- Secures a flange on the lower end of a rotator's shaft; a log grapple's tongs hang from this flange.
- Datum: the shaft's axis. The shaft is 70 mm thick, and the flange's hub has flat seats 66 mm from the axis at front and rear.
- A 25 mm hole runs straight through hub and shaft. Oil drillings on both sides of it leave no room for a larger one.
- The front seat is 32 mm wide, the rear one 42 mm.
- Nothing may stand out more than 74 mm from the axis.
- Load: 22 kN along the shaft and 910 N m about it, together. Nothing moves on the pin.
- Wet and muddy; it must still come out after years.
- Yearly need: 150.

Torque loads the pin at the shaft's surface: 910 N m / 70 mm = 13 kN on each side. Half of the hanging load adds 11 kN at right angles, 17 kN in all. A 24.95 mm pin has 489 mm², so the shear is 35 MPa.

As nothing slides on it, tempered 42CrMo4 bar is hard enough without further treatment. The pin is turned in one piece and zinc-plated, so that it can be driven out later.

A 29 × 6 mm head bears on the front seat. At the rear a DIN 471 ring sits in a 23.9 mm groove, 132.3 mm from the head, which leaves 0.3 mm of end play. A thread and nut would stand out too far; this end reaches 72 mm from the axis. The head has a shallow dish, 22 mm wide.

CAD program (build123d, mm):

```python
"""Cross pin. It lies along z, with its head to the front: the head bears on the front seat at z = 0, and the shaft's axis crosses the pin at z = -66."""

from build123d import *

PIN_PLAY = 0.05
END_PLAY = 0.3
CROSS_D = 25
CROSS_SEAT = 66
CROSS_PIN = dict(bore=CROSS_D, grip=2 * CROSS_SEAT + END_PLAY, head=29, high=6, groove=23.9, wide=1.3)
CLIP_END = 4.5
DISH_D, DISH_DEEP = 22, 1  # in the cross pin's head
DOWN = (Align.CENTER, Align.CENTER, Align.MAX)


def turned(profile):
    """A round piece from its half section (radius, z)."""
    with BuildPart() as part:
        with BuildSketch(Plane.XZ):
            Polygon(*profile, align=None)
        revolve(axis=Axis.Z)
    return part.part


def clip_pin_profile(bore, grip, head, high, groove, wide):
    r, end = (bore - PIN_PLAY) / 2, -grip - wide - CLIP_END
    return [(0, end), (r - 0.7, end), (r, end + 1.5), (r, -grip - wide), (groove / 2, -grip - wide), (groove / 2, -grip), (r, -grip), (r, 0), (head / 2, 0), (head / 2, high - 1), (head / 2 - 1, high), (0, high)]


with BuildPart() as pin:
    add(turned(clip_pin_profile(**CROSS_PIN)))
    with Locations((0, 0, CROSS_PIN["high"])):
        Cylinder(DISH_D / 2, DISH_DEEP, align=DOWN, mode=Mode.SUBTRACT)

result = pin.part
```
